Design the floor of a motion platform's base box; 60 a year. Datum is the box's centre, x to the right, y to the back, in mm.
- An eight-sided wall stands round it: 604 across inside, corners cut by 50.8, inside bend radius 2.
- A 6 mm foot lies under each corner, held by M6 screws from below at (282, 215), (230, 230), (215, 282) and the same turned by 90°, 180° and 270°.
- Four 30 mm square posts stand on it at (±188, ±257), almost wholly over the feet. Each may press down with 7.5 kN; upward pulls go mostly into the wall.
- A line filter needs M4 threads at (-240, 32.5) and (-240, 107.5).
- Earth wires need M5 studs at (-262, 185), (-262, 210) and (262, 150).
- Two M5 screw tips reach 2 mm below the floor's top at (±145, -248).

Indoors and dry. Its underside must lie flat on the feet.

The posts stand over the feet, so what presses down goes straight through the sheet and hardly bends it. That allows 3 mm S235, about 8.5 kg, laser-cut flat with no folds. S235 also welds readily to wall and posts.

The outline is 603.8 across, 0.1 mm clear of the wall on each side: enough to drop in, and close enough to weld. Its corners are rounded to 2 mm, like the inside of the wall's bends.

Three millimetres is thin for an M6 thread, so the twelve foot screws get 8.7 mm holes for press-in nuts. These go in from above, where the screws pull them tighter into the sheet and the underside stays flat. Two 5.4 mm holes take M4 press-in nuts for the filter, and three 5 mm holes take the earth studs. The screw tips at the front get 6.6 mm clearance holes. All the holes come from the same laser cut as the outline. The floor is powder-coated white with the welded box; the three earth studs and the sheet's top under their lugs are masked first, since the earth wires must seat on bare metal.

CAD program (FreeCAD, mm):

```python
"""Floor."""

import math
import FreeCAD as App
import Part
from FreeCAD import Vector

BOX = 608
BOX_CUT = 52
WALL_T = 2
WALL_R = 2
CLINCH_HOLE = {4: 5.4, 6: 8.7}
STUD_HOLE = {4: 4, 5: 5}
FLOOR_T, FLOOR_GAP = 3, 0.1
FOOT_SCREWS = [(282, 215), (230, 230), (215, 282)]
GUIDE_X = 145
GUIDE_Y = 248
GUIDE_SCREWS = [(x, -GUIDE_Y) for x in (-GUIDE_X, GUIDE_X)]
FILTER_AT, FILTER_PITCH = (-240, 70), 75
EARTH_STUDS = [(-262, 185), (-262, 210), (262, 150)]
CLEAR = {3: 3.4, 4: 4.5, 5: 5.5, 6: 6.6}  # clearance holes


def turned(point, angle):
    return App.Rotation(Vector(0, 0, 1), angle).multVec(Vector(*point))


def round_the_box(points):
    """Points of one corner or side, repeated on all four."""
    return [tuple(round(v, 3) for v in turned(p, angle))[:2] for angle in (0, 90, 180, 270) for p in points]


def octagon(width, cut):
    return round_the_box([(width / 2, width / 2 - cut), (width / 2 - cut, width / 2)])


def holes(spots, diameter):
    return [Part.makeCylinder(diameter / 2, FLOOR_T + 2, Vector(x, y, -1)) for x, y in spots]


FILTER_SCREWS = [(FILTER_AT[0], FILTER_AT[1] + y * FILTER_PITCH / 2) for y in (-1, 1)]
FLOOR_OUTLINE = octagon(BOX - 2 * (WALL_T + FLOOR_GAP), BOX_CUT - (WALL_T + FLOOR_GAP) * (2 - math.sqrt(2)))
FLOOR_NUTS = {6: round_the_box(FOOT_SCREWS), 4: FILTER_SCREWS}

plan = Part.makePolygon([Vector(x, y, 0) for x, y in FLOOR_OUTLINE + FLOOR_OUTLINE[:1]])
floor = Part.Face(plan).extrude(Vector(0, 0, FLOOR_T))
corners = [e for e in floor.Edges if abs(e.CenterOfMass.z - FLOOR_T / 2) < 0.01]
floor = floor.makeFillet(WALL_R, corners)

cutters = []
for size, spots in FLOOR_NUTS.items():
    cutters += holes(spots, CLINCH_HOLE[size])
cutters += holes(GUIDE_SCREWS, CLEAR[6])
cutters += holes(EARTH_STUDS, STUD_HOLE[5])

result = floor.cut(cutters)
Part.show(result)
```
